When a spraying drone is folded, its front left arm lies beside and below a frame beam. This part holds the arm there during transport; the arm is pushed in and pulled out sideways by hand.

- Beam: 50 mm square. Two M4 threads lie on the centreline of its underside, 44 mm apart, in rivet nuts whose heads are 9 mm across and 1 mm proud.
- Arm: a 50 mm carbon tube. Its axis passes 77 mm outboard of the beam's centreline and 33 mm below its underside, at about 20 degrees to the beam in side view, falling away from it towards the rear. That point lies 14 mm behind the front thread.
- A 4 mm rubber liner, 22 mm wide, goes between tube and holder; it is glued in.
- The hinge, 160 mm away, bears the arm's weight. A 1 g sideways jolt on the 3.1 kg arm pulls about 120 N outward here.
- Sun, spray and dust. 200 a year.

A beam and a tube that cross at 20 degrees, one beside and below the other, make an awkward shape to machine. Printed in PA12 it needs no tool, which suits 200 a year, and nylon is tough enough for jaws that are knocked daily.

The holder is an open ring with a 58 mm bore for the lined tube. Its mouth faces outward, where the arm comes from, and is 54 mm wide; the liner narrows that to 46 mm, so the 50 mm tube snaps past rubber and never rubs on plastic. Whether the lips hold 120 N is to be tested.

A neck carries the ring to a foot 7 mm thick and 60 mm long, which lies flat on the beam's underside. Shallow recesses clear the rivet nuts' heads. The neck is 22 mm wide, with pockets from both sides that leave a 4 mm web between ribs, so it stays stiff with less powder.

The part in build123d (millimetres):

```python
"""Front left rest. The origin is on the arm's axis, in the middle of the ring's width; y points forward along the arm, z down, and the mouth faces -x."""

import functools
from math import radians, sin, tan
from build123d import *

X = Vector(1, 0, 0)
CUT = Mode.SUBTRACT
REAR, FRONT = 1, -1


def oblong(x0, y0, x1, y1, r=0):
    return [(x0, y0, r), (x1, y0, r), (x1, y1, r), (x0, y1, r)]


HINGE_X, HINGE_Y, HINGE_Z = 235, 280, {REAR: 476, FRONT: 370}
SPREAD, CANT, FOLD = 32, 9.5, 121.5  # open arm from +x; roll of the hinge about it; fold angle
BOX = 50
BEAM_X, BEAM_Z, BEAM_SLOPE, BEAM_END = 174, 430, 11.5, 238
NUT_HEAD = 1
ARM_OFFSET = 16
REST_AT, REST_HALF, REST_BORE, REST_MOUTH, REST_FOOT, REST_SCREWS, REST_DROP = 160, 11, 58, 46, 7, (106, 150), {REAR: 0, FRONT: 14}


def rounds(corners):
    """For each corner (x, y, radius): where its round begins, its middle and its end."""
    for before, here, after in zip([corners[-1], *corners], corners, [*corners[1:], corners[0]]):
        p, r = Vector(*here[:2]), here[2] if len(here) > 2 else 0
        a, b = (Vector(*before[:2]) - p).normalized(), (Vector(*after[:2]) - p).normalized()
        half = radians(a.get_angle(b)) / 2
        yield (p + a * (r / tan(half)), p + (a + b).normalized() * (r / sin(half) - r), p + b * (r / tan(half))) if r else (p,)


def outline(corners):
    ends, edges = list(rounds(corners)), []
    for here, after in zip(ends, [*ends[1:], ends[0]]):
        if len(here) > 1:
            edges.append(Edge.make_three_point_arc(*here))
        if (after[0] - here[-1]).length > 1e-6:
            edges.append(Edge.make_line(here[-1], after[0]))
    return Face(Wire(edges))


def prism(corners, start, end, plane=Plane.XY, mode=Mode.ADD):
    return extrude(plane.offset(start) * outline(corners), end - start, dir=plane.z_dir, mode=mode)


def barrel(d, start, end, at=((0, 0),), plane=Plane.XY, mode=Mode.ADD):
    add([plane * Pos(*p, start) * Solid.make_cylinder(d / 2, end - start) for p in at], mode=mode)


def point(place, *p):
    return (place * Pos(*p)).position


def way(place, *d):
    return (point(place, *d) - place.position).normalized()


def beam_frame(side):
    return Pos(side * BEAM_X, 0, BEAM_Z) * Rot(BEAM_SLOPE, 0, 0)


def hinge_frame(side, end):
    canted = Rot(0, 0, SPREAD) * Rot(-end * CANT, 0, 0)
    u, v = (Vector(side * d.X, end * d.Y, d.Z) for d in (way(canted, 1, 0, 0), way(canted, 0, 1, 0)))
    return Plane((side * HINGE_X, end * HINGE_Y, HINGE_Z[end]), u, u.cross(v)).location


def arm_frame(side, end):
    return hinge_frame(side, end) * Rot(0, 0, -FOLD) * Pos(0, ARM_OFFSET, 0)


def rest_frame(side, end):
    arm = arm_frame(side, end)
    return Plane(point(arm, REST_AT, 0, 0), X, way(arm, 1, 0, 0).cross(X)).location


LINER_LIPS = [(0, -REST_MOUTH / 2), (13, -REST_MOUTH / 2), (22, -REST_MOUTH / 2 - 5), (22, REST_MOUTH / 2 + 5), (13, REST_MOUTH / 2), (0, REST_MOUTH / 2)]
REST_JAWS = [(x, y + (4 if y > 0 else -4)) for x, y in LINER_LIPS]


@functools.cache
def arm_rest(end):
    """The rear ones stand on the beam; the front ones hang under it, on a longer neck."""
    top = Plane(rest_frame(1, end).inverse() * beam_frame(1) * Rot(90 - 90 * end, 0, 0) * Pos(0, 0, BOX / 2))
    screws, drop = [(0, y) for y in REST_SCREWS], REST_DROP[end]
    with BuildPart() as p:
        prism([(-88, -30 - drop), (-88, -6 - drop, 3), (-72, -3 - drop, 8), (-34, 37, 30), (22, 37, 3), (22, -37, 3), (-26, -38, 20), (-48, -54 - drop, 3), (-60, -54 - drop)], -REST_HALF, REST_HALF, Plane.XZ)
        prism(oblong(-11, REST_SCREWS[0] - 8, 11, REST_SCREWS[1] + 8, 6), 0, REST_FOOT, top)
        prism(oblong(-BOX, 0, BOX / 2 + 0.3, BEAM_END), -2 * BOX, 0, top, CUT)  # room for the beam; a shoulder stays beside its outer face, 0.3 clear
        barrel(REST_BORE, -REST_HALF, REST_HALF, plane=Plane.XZ, mode=CUT)
        prism(REST_JAWS, -REST_HALF, REST_HALF, Plane.XZ, CUT)
        for pocket in ([(drop / 2 - 63, 0, 1.5), (-33, 0, 1.5), (-31, 12, 5), (-22, 28, 1.5), (-40, 24, 8)], [(-48, -3, 1.5), (-33, -3, 1.5), (-29, -18, 1.5), (-48, -18, 1.5)], [(-48, -21, 1.5), (-27, -21, 1.5), (-17, -33, 1.5), (-29, -35, 5), (-48, -48, 1.5)]):
            prism(pocket, 2, REST_HALF, Plane.XZ, CUT)
            prism(pocket, -REST_HALF, -2, Plane.XZ, CUT)
        barrel(4.5, 0, REST_FOOT, screws, top, CUT)
        barrel(9.8, 0, NUT_HEAD + 0.3, screws, top, CUT)
    return p.part


piece = arm_rest(FRONT)
about = Plane.YZ

with BuildPart() as p:
    add(piece)
    mirror(about=about, mode=Mode.REPLACE)

result = p.part
```
